The turning head of a robot has a cast cable duct with a hand opening of 170 × 40 mm in its side, through which fitters reach the harness. Close that opening. The duct's wall is 8 thick and carries six M5 threads; from the opening's centre they lie at −106, 0 and 106 along, and at 32 below and 31 above. The wall's face ends 40 below the centre and 40 above, where the duct's lid begins. Along, it is flat from −119 to 112, with rounded corners and free room beyond. No cable bears on the closure, and the duct needs cover from dust and drips, not a seal. 1,500 a year.

Nothing loads this closure, so a flat plate is enough: steel DC01, 2 mm, laser-cut, deburred and painted. A cast or folded cover would need tooling or a bend and gain nothing.

It measures 228 × 77, with corners of 5. One end runs 2 past the flat, where the wall has barely begun to round off. That leaves 7 to 8 mm from each screw's centre to the edge, and keeps the upper edge 2 below the top of the wall, so the duct's lid can come off by itself.

The plate laps the opening by 29 at each end and by at least 18 above and below. Metal on painted metal over that width keeps out dust and drips without a gasket. Six holes of 5.5 match the threads. The middle pair holds the long edges down halfway, where a thin plate would otherwise stand off the wall and rattle.

The model, in CadQuery:

```python
"""Duct plate. x runs along the duct's wall, y up it and z out of it; the opening's centre lies at x = 14, y = 248."""

import cadquery as cq

SHEET = 2
CLEARANCE = {3: 3.4, 4: 4.5, 5: 5.5, 6: 6.6, 8: 9, 10: 11}

DUCT_PLATE_POINTS = [(x, z) for x in (-92, 14, 120) for z in (216, 279)]

result = (
    cq.Workplane("XY")
    .center(14, 247.5)
    .rect(228, 77)
    .extrude(SHEET)
    .edges("|Z")
    .fillet(5)
    .cut(cq.Workplane("XY").pushPoints(DUCT_PLATE_POINTS).circle(CLEARANCE[5] / 2).extrude(SHEET))
)
```
